I need the piece that ties the loader's top covers to its side walls. The covers' tops must stay free of holes and screw heads.

- Cover: 1.2 mm mild steel, painted after your piece is on. Its edge stops 0.2 mm short of the wall.
- Wall: 4 mm aluminium. Your piece lies against its inner face. A countersunk M3 x 10 screw comes through from outside, 8 mm below the cover's underside.
- Room: 14.5 mm inward from the wall, and 7.5 mm along it to each side of the screw. At the rear pair, from 5.8 mm below the cover down, an upright stands only 3.5 mm from the wall. Its rear face is 2 mm in front of the screw's axis.

The walls come off for service, so the thread is used repeatedly. It carries the cover and a hand leaning on it. Six go into each loader, 1,200 a year.

A small angle does this: one leg under the cover, one against the wall. It is laser-cut and bent from 1.5 mm DC01, which can be spot-welded to the steel cover from below, so that no screw shows on top. Both are then painted together.

Each leg is 14 mm long and 14 mm wide, which stays inside the 14.5 mm inward and the 7.5 mm to each side of the screw. After the bend, the upper leg still has 11 x 14 mm of flat for the weld.

Tapped directly, 1.5 mm of sheet would give an M3 screw three turns (1.5/0.5), too few for a joint that is undone at service. The hole is therefore 4.2 mm, for a pressed-in nut. With the nut's 1.5 mm collar the wall leg takes 3 mm, inside the 3.5 mm beside the upright. The screw itself reaches 6 mm in (10 - 4), but passes behind the upright with 0.5 mm to spare (2 - 1.5). The hole's centre lies 8 mm below the cover, on the screw's axis.

The part in FreeCAD (millimetres):

```python
"""Cover lug. Spot-welded under a cover; x = 0 lies on the wall."""

import math

import FreeCAD as App
import Part
from FreeCAD import Vector

BACK = Vector(-1, 0, 0)
CLINCH_HOLE = 4.2
LUG, LUG_T, LUG_DROP = 14, 1.5, 8


def folded(size, t, y0, y1):
    """Bent sheet: two legs along -x and -z, from y0 to y1."""
    inner, outer = t, 2 * t  # bend radii

    def on_bend(radius, angle):
        a = math.radians(angle)
        return Vector(-outer + radius * math.cos(a), y0, -outer + radius * math.sin(a))

    def bend(radius):
        return Part.Arc(*[on_bend(radius, a) for a in (90, 45, 0)]).toShape()

    top_end = Vector(-size, y0, 0)
    top_end_inside = Vector(-size, y0, -t)
    wall_end = Vector(0, y0, -size)
    wall_end_inside = Vector(-t, y0, -size)
    section = Part.Wire([
        Part.makeLine(top_end, on_bend(outer, 90)),
        bend(outer),
        Part.makeLine(on_bend(outer, 0), wall_end),
        Part.makeLine(wall_end, wall_end_inside),
        Part.makeLine(wall_end_inside, on_bend(inner, 0)),
        bend(inner),
        Part.makeLine(on_bend(inner, 90), top_end_inside),
        Part.makeLine(top_end_inside, top_end),
    ])
    return Part.Face(section).extrude(Vector(0, y1 - y0, 0))


lug = folded(LUG, LUG_T, -LUG / 2, LUG / 2)
lug = lug.cut(Part.makeCylinder(CLINCH_HOLE / 2, LUG_T, Vector(0, 0, -LUG_DROP), BACK))

result = lug
Part.show(result)
```
